The front of a teaching robot's torso needs a cover that hides frame and cables, takes a student's push and comes off for service; 60 are made a year, with little money for tools. Heights are from the bench, x from the middle plane, y backward. It lies between two 7 mm wide strips whose centre lines run through x = ±62, 92, 109, 107, 89, 70 and 56 at heights 214, 265, 320, 362, 400, 437 and 481. The skin of the neighbouring flanks must continue across it, with the front at y = −38, −108, −176, −206, −207 and −188 at heights 214, 265, 320, 370, 420 and 470. Its side edges rest on laps of the flanks, 3 mm under the skin. Screws from behind hold it to two ears on each flank, whose front faces lie at x = ±86, y = −150, height 330 and at x = ±59, y = −56, height 250. It ends below at height 166. Above, it ends at height 492, along a line that dips round the neck as half an ellipse, 74 mm wide and 51 mm deep; the edge of the neck cover stays 0.4 mm back from this line.

This is a large, open, double-curved skin without structural load. An injection mould would not pay at 60 a year, and a print of this size would need much filling. ABS sheet formed over one raised tool gives the shape at low tool cost.

Seen from the front, no part of the skin hides behind another, so it lifts straight off the tool. The outline is then routed. It stays 0.4 mm clear of the strips on both sides, which hides small errors in forming and fitting.

The wall is nominally 3 mm. The skin has no screw holes: fixings can be bonded to the inside and reached from behind, which leaves the face smooth for painting and cleaning.

CAD program (FreeCAD, mm):

```python
"""Chest."""

import math
import FreeCAD as App
import Part
from FreeCAD import Vector

SEAM_GAP = 0.4
WAIST_Z = 164
PAD_H = 2
HEM_Z = WAIST_Z + PAD_H  # height of the lower edge
TORSO = ((WAIST_Z, 144, 10, 258, 49, 3.4, 12), (214, 153, -38, 240, 51, 3.5, 12), (265, 160, -108, 220, 53, 3.6, 12), (320, 163, -176, 196, 55, 3.6, 12), (370, 162, -206, 172, 56, 3.4, 12),
         (420, 153, -207, 148, 56, 3, 10), (470, 132, -188, 114, 45, 2.8, 5), (510, 102, -156, 70, 12, 2.6, 3), (533, 68, -128, 22, -32, 2.3, 2.3), (545, 20, -92, -42, -68, 2, 2))
CREASE, BACK_Y, TOP_SEAM, SHELL_WALL = 5, 59, 492, 3  # degrees by which front and back lean in from the crease; y of the flanks' back edge; height of the neck cover's seam; wall
BIB = (37, 51)  # half width and depth of the neck cover's seam round the neck
STRIP = ((40, 150), (62, 214), (92, 265), (109, 320), (107, 362), (89, 400), (70, 437), (56, 481), (52, 520), (52, 560))
STRIP_W = 7


def spline(points, parameters):
    curve = Part.BSplineCurve()
    curve.interpolate(Points=points, Parameters=[float(p) for p in parameters])
    return curve.toShape()


def clamped_spline(points, start, end):
    """A cubic spline through the points at parameters 0, 1, 2 and so on, with start and end as its end derivatives."""
    spans = len(points) - 1
    second, last_but_one = points[0] + start * (1 / 3), points[-1] - end * (1 / 3)
    rhs = [p * 6 for p in points[1:-1]]
    rhs[0] = rhs[0] - second * 1.5
    rhs[-1] = rhs[-1] - last_but_one * 1.5
    diagonal = [3.5] + [4.0] * (spans - 3) + [3.5]
    for i in range(1, len(rhs)):
        rhs[i] = rhs[i] - rhs[i - 1] * (1 / diagonal[i - 1])
        diagonal[i] -= 1 / diagonal[i - 1]
    rhs[-1] = rhs[-1] * (1 / diagonal[-1])
    for i in range(len(rhs) - 2, -1, -1):
        rhs[i] = (rhs[i] - rhs[i + 1]) * (1 / diagonal[i])
    poles = [points[0], second, *rhs, last_but_one, points[-1]]
    curve = Part.BSplineCurve()
    curve.buildFromPolesMultsKnots(poles, [4] + [1] * (spans - 1) + [4], [float(k) for k in range(spans + 1)], False, 3)
    return curve.toShape()


def section(z, half, y0, y1, mid, n, slope):
    """The outline across Z at z: half as half width at y = mid, from y0 to y1. n: its fullness behind and before mid. Both halves lean in from mid by slope."""
    edges = []
    for k, high in enumerate((y1 - mid, y0 - mid)):
        lean, fine = min(slope * abs(high), 0.6 * half), []
        power = 2 / n[k]
        for step in range(401):
            c, s = math.cos(step * math.pi / 400), math.sin(step * math.pi / 400) * (step < 400)
            fine.append(Vector((half - lean * s ** power) * math.copysign(abs(c) ** power, c), mid + high * s ** power, z))
        run = [0]
        for a, b in zip(fine, fine[1:]):
            run.append(run[-1] + (b - a).Length)
        points, i = [fine[0]], 0
        for j in range(1, 18):
            s = run[-1] * j / 18
            while run[i + 1] <= s:
                i += 1
            points.append(fine[i] + (fine[i + 1] - fine[i]) * ((s - run[i]) / (run[i + 1] - run[i])))
        points.append(fine[-1])
        start, end = [Vector(-lean, way * high, 0).normalize() * (run[-1] / 18) for way in (1, -1)]
        edges.append(clamped_spline(points, start, end))
    return Part.Wire(edges)


def even(rows, count=18):
    """Rows at even steps, on curves that pass through the given ones and never overshoot them."""
    steps = [math.hypot(b[0] - a[0], max(abs(v - u) for u, v in zip(a[1:4], b[1:4]))) for a, b in zip(rows, rows[1:])]
    rates = [[(v - u) / h for u, v in zip(a, b)] for a, b, h in zip(rows, rows[1:], steps)]
    slopes = [rates[0], *([2 * p * q / (p + q) if p * q > 0 else 0 for p, q in zip(a, b)] for a, b in zip(rates, rates[1:])), rates[-1]]
    out = []
    for i in range(count):
        s, k = i * sum(steps) / (count - 1), 0
        while k < len(steps) - 1 and s > steps[k]:
            s, k = s - steps[k], k + 1
        t, h = s / steps[k], steps[k]
        out.append([(1 + 2 * t) * (1 - t) ** 2 * a + t * (1 - t) ** 2 * h * p + t * t * (3 - 2 * t) * b + t * t * (t - 1) * h * q for a, b, p, q in zip(rows[k], rows[k + 1], slopes[k], slopes[k + 1])])
    return out


def loft(wires):
    return Part.makeLoft(wires, True, False, False, 8)


def trunk_loft(rows):
    return loft([section(z, half, front, back, crease, (n_back, n_front), math.tan(math.radians(CREASE))) for z, half, front, back, crease, n_front, n_back in rows])


def trunk(wall=0):
    """With wall, the room inside a skin that is equally thick all over."""
    skin = trunk_loft(even(TORSO, 22))
    if not wall:
        return skin

    def under(face, u, v):
        u0, u1, v0, v1 = face.ParameterRange
        at = (u0 + u * (u1 - u0), v0 + v * (v1 - v0))
        spot, out = face.valueAt(*at), face.normalAt(*at)
        if v == 0:  # the lowest and the highest row stay level
            out = Vector(out.x, out.y, 0) * (1 / (1 - out.z ** 2))
        return spot - (out if v < 1 else Vector(out.x, out.y, 1)) * wall

    faces = [f for f in skin.Faces if isinstance(f.Surface, Part.BSplineSurface)]
    wires = []
    for row in range(41):
        back, front = [[under(face, k / 36, row / 40) for k in range(37)] for face in faces]
        back[0] = front[-1] = (back[0] + front[-1]) * 0.5
        back[-1] = front[0] = (back[-1] + front[0]) * 0.5
        wires.append(Part.Wire([spline(half, range(37)) for half in (back, front)]))
    return loft(wires)


def chest_outline(grow):
    """Between the two blue strips, seen from the front."""
    left, right = [[Vector(side * (x + grow), BACK_Y + 10, z) for x, z in STRIP] for side in (1, -1)]
    curves = [spline(points, [z for _, z in STRIP]) for points in (left, right)]
    return Part.Face(Part.Wire([curves[0], Part.makeLine(left[-1], right[-1]), curves[1], Part.makeLine(right[0], left[0])]))


def forward(outline):
    """A front view, drawn out through the front of the torso."""
    return outline.extrude(Vector(0, -400, 0))


def neck_outline():
    """Round the neck, seen from the front."""
    y = BACK_Y + 10
    ellipse = Part.Ellipse(Vector(0, y, TOP_SEAM + BIB[1]), Vector(BIB[0], y, TOP_SEAM), Vector(0, y, TOP_SEAM))
    return Part.Face(Part.Wire([ellipse.toShape()]))


def chest_front():
    """All that lies before and behind the chest, from the hem to the neck cover's seam."""
    band = Part.makeBox(400, 600, TOP_SEAM - HEM_Z, Vector(-200, -400, HEM_Z))
    return forward(chest_outline(-STRIP_W / 2 - SEAM_GAP)).common(band).cut(forward(neck_outline()))


chest = trunk().cut(trunk(SHELL_WALL))
chest = chest.common(chest_front())

result = chest
Part.show(result)
```
